Behind each C13 outlet of our PDU, something has to keep the three contacts from being pushed out when a plug goes in. That is this part; 48,000 a year.

Datum: outlet centre, on the housing's rear edge.
- The outlet, with this part on it, passes through a panel hole of 25.8 x 33.6 that has two cut-off corners on the +x side (the housing: 25.4 x 33.2, radius 4, corners 7.8).
- The housing has two hooks, 8 wide and 1 thick, with outer faces at x = ±10.6 and barbs 0.5 outward. They catch 2.05 behind the datum.
- Contact tails, 4.8 x 4.2, run to the rear at (-2, 7), (2, 0) and (-2, -7). Each contact's bridge ends at the datum and reaches 5.5 from its tail's centre, toward +x for the outer two and -x for the middle one.

The push is 50 N. The tails are bare, at 240 V, and 2.8 apart. Surrounding air up to 45 °C.

The part is a flat plate that slips over the tails from behind and snaps onto the hooks. It is 2 mm thick, which leaves 0.05 under the barbs, so the contacts hardly move. Its outline is the housing's drawn in by 0.3, with the same cut corners, and follows it through the panel.

Each tail has a window of 5.0 x 4.4, with 0.1 of play round it. Beyond the window's edge, 3 mm of the contact's bridge rests on the plate and passes the push to it. Two more windows, 1.75 x 8.2, give the hooks room to bend inward as they enter.

Between neighbouring tails a rib, 16 x 1.2, stands 1.5 up from the rear face. It lengthens the path that leakage current would take over the surface.

I use flame-retardant PA6-GF30, since it touches live metal and must stay stiff when warm. Every opening runs straight through, so a plain two-part mould makes it, without slides.

The model, in FreeCAD:

```python
"""C13 insert."""

from math import radians, tan
import FreeCAD as App
import Part
from FreeCAD import Vector

SHELL = (25.4, 33.2, 4, 7.8)
GROOVE = (23.2, 31, 3, 7.2)
PINS = [(-2, 7), (2, 0), (-2, -7)]
LEAF = 4.8
CONTACT_PLAY = 0.1
ARM_W = 8
INSERT_T, INSERT_RIB, INSERT_RIB_H = 2, (16, 1.2), 1.5
HOOK_T = 1
HOOK_BARB = 0.5
HOOK_PLAY = 0.05
LEAF_T = 0.6
BUS_D = 2.8
BUS_PITCH = 7
EARTH = 1
FORK = BUS_D + 0.2


def rounded(points, radii, inset=0, z=0):
    """A wire round counterclockwise points, each corner with its radius, then inset."""
    arcs = []
    for i, radius in enumerate(radii):
        corner = Vector(*points[i])
        a = (Vector(*points[i - 1]) - corner).normalize()
        b = (Vector(*points[(i + 1) % len(points)]) - corner).normalize()
        centre = corner + (a + b) * (radius / a.cross(b).Length) + Vector(0, 0, z)
        r = radius - inset
        arcs.append((
            centre + Vector(-a.y, a.x, 0) * r,
            centre - (a + b).normalize() * r,
            centre + Vector(b.y, -b.x, 0) * r,
        ))
    edges = []
    for i, arc in enumerate(arcs):
        edges.append(Part.Arc(*arc).toShape())
        edges.append(Part.LineSegment(arc[2], arcs[(i + 1) % len(arcs)][0]).toShape())
    return Part.Wire(edges)


def tapered(points, radii, height, taper):
    """A solid from z = 0 down, narrowing by the taper angle."""
    top = rounded(points, radii)
    bottom = rounded(points, radii, height * tan(radians(taper)), -height)
    return Part.makeLoft([top, bottom], True, True)


def outline(shape, grow=0):
    """An outlet outline, grown all round: its corners and their radii."""
    x, y, r = shape[0] / 2 + grow, shape[1] / 2 + grow, shape[2] + grow
    key = shape[3] + 2 * grow * tan(radians(22.5)) / 2 ** 0.5
    points = [(-x, -y), (x - key, -y), (x, key - y), (x, y - key), (x - key, y), (-x, y)]
    return points, [r, r / 2, r / 2, r / 2, r / 2, r]


def contact_places():
    """At the busbars' pitch."""
    return [(x, BUS_PITCH * (EARTH - pin)) for pin, (x, _) in enumerate(PINS)]


def slot(x, y, length, width):
    """A rectangular cutter through the insert, centred on x, y."""
    return Part.makeBox(length, width, INSERT_T, Vector(x - length / 2, y - width / 2, -INSERT_T))


hook_x = GROOVE[0] / 2 - 1
hook_w = HOOK_PLAY + HOOK_T + HOOK_BARB + 0.2
hook_pitch = 2 * hook_x + HOOK_PLAY - HOOK_T - HOOK_BARB - 0.2

points, radii = outline(SHELL, -0.3)
part = tapered(points, radii, INSERT_T, 2)
for x in (-hook_pitch / 2, hook_pitch / 2):
    part = part.cut(slot(x, 0, hook_w, ARM_W + 2 * CONTACT_PLAY))
for x, y in contact_places():
    part = part.cut(slot(x, y, LEAF + 2 * CONTACT_PLAY, FORK + 2 * (LEAF_T + CONTACT_PLAY)))

# ribs between the poles, whose tails stand close
x, y = INSERT_RIB[0] / 2, INSERT_RIB[1] / 2
rib = tapered([(-x, -y), (x, -y), (x, y), (-x, y)], [0.5] * 4, INSERT_RIB_H, 2)
rib.translate(Vector(0, BUS_PITCH / 2, -INSERT_T))
part = part.fuse(rib).fuse(rib.translated(Vector(0, -BUS_PITCH, 0))).removeSplitter()

result = part
Part.show(result)
```
